Two of these carry the rear of a drone's liquid tank on load cells. The tank is hooked on at its front first; then its rear is lowered onto them from a tilt of about 3°. It is secured by hand, and must come off again without tools.

Measure from the centre of the cell's top face, z up:

- The cell's head is 16 mm across and 2.5 thick; its neck is 7 mm, down to a 17 mm collar at z = -15.
- The tank's flat HDPE underside is at z = 3.
- A stock detent pin, 5 mm thick with 25 mm of grip, is the catch. It is drawn out toward the tail.

The catch must stay 1 mm clear of the head, so that weighing isn't disturbed. Sideways, leave about 1 mm of play for the tank's scatter and growth.

Each foot takes 170 N down in a hard landing and 80 N up. It is hosed and splashed with pesticide. We need 800 a year.

HDPE welds to the tank, so nothing pierces the wall. The foot is a turned round, 28 mm across and 16 high, coned to a 22 mm weld face.

A bore of 18.5 mm, 13 deep, drops over the cell's head with 1.25 mm of play all round. A 2 mm lead-in at its mouth guides a tank that is lowered by eye. The tank's weight rests on the bore's floor, and the foot ends 2 mm above the level of the collar.

The pin can't cross the middle, where the neck is. Its 5.15 mm hole runs fore and aft, 7.5 mm to one side. There it clears the neck by 1.5 mm and still lies 3 mm under the head's edge. The hole's height leaves the 1 mm gap that the weighing needs. Outside the hole about 3.9 mm of wall remain.

The model, in build123d:

```python
"""Rear foot."""

from build123d import *

UP = (Align.CENTER, Align.CENTER, Align.MIN)
CELL_HEAD = (16, 2.5)
HOLD_GAP = 1
FOOT_D, FOOT_H, FOOT_SOCKET, FOOT_CONE, FOOT_WELD = 28, 16, 13, 4, {-1: 24, 1: 22}  # the weld face goes by the tank's end: 1 is this rear foot; -1 is the front one, a different part
FOOT_BORE = 18.5
FOOT_LEAD_IN = 2
TANK_PIN, TANK_PIN_Y = (5, 25, 6), 7.5  # a detent pin through each rear foot: size, grip, tip; off the middle


def outline(points, radius=0):
    """A face through points (x, y) or (x, y, corner radius)."""
    if sum(a[0] * b[1] - b[0] * a[1] for a, b in zip(points, [*points[1:], points[0]])) < 0:
        points = points[::-1]
    face = Face(Wire.make_polygon([(p[0], p[1], 0) for p in points]))
    for p in points:
        if r := p[2] if len(p) > 2 else radius:
            face = face.fillet_2d(r, [face.vertices().sort_by_distance((p[0], p[1], 0))[0]])
    return face


def turned(profile, mode=Mode.ADD):
    """Revolves a half section of points (r, z) or (r, z, corner radius) about Z."""
    revolve(Plane.XZ * outline(profile), Axis.Z, mode=mode)


def posts(places, way, d, length, end_d=None, mode=Mode.ADD):
    """Round or tapered posts that start at places and run along way."""
    with Locations(*[Plane(p, z_dir=way) for p in places]):
        if end_d is None:
            Cylinder(d / 2, length, align=UP, mode=mode)
        else:
            Cone(d / 2, end_d / 2, length, align=UP, mode=mode)


def holes(places, way, d, depth, end_d=None):
    posts(places, way, d, depth, end_d, Mode.SUBTRACT)


X = Vector(1, 0, 0)
FOOT_CATCH = FOOT_SOCKET - FOOT_H - CELL_HEAD[1] - HOLD_GAP  # the top of the pin, so far under the cell's head
TANK_PIN_Z = FOOT_CATCH - TANK_PIN[0] / 2


def foot_blank(end):
    """A foot as it is turned; its origin lies on the tank."""
    r, bore, c = FOOT_D / 2, FOOT_BORE / 2, FOOT_LEAD_IN
    socket = [(bore + c, -FOOT_H), (bore, c - FOOT_H), (bore, FOOT_SOCKET - FOOT_H), (0, FOOT_SOCKET - FOOT_H)] if end > 0 else [(0, -FOOT_H)]
    with BuildPart() as foot:
        turned([(0, 0), (FOOT_WELD[end] / 2, 0), (r, -FOOT_CONE), (r, -FOOT_H), *socket])
    return foot.part


with BuildPart() as foot:
    add(foot_blank(1))
    holes([(-FOOT_D, TANK_PIN_Y, TANK_PIN_Z)], X, TANK_PIN[0] + 0.15, 2 * FOOT_D)

result = foot.part
```
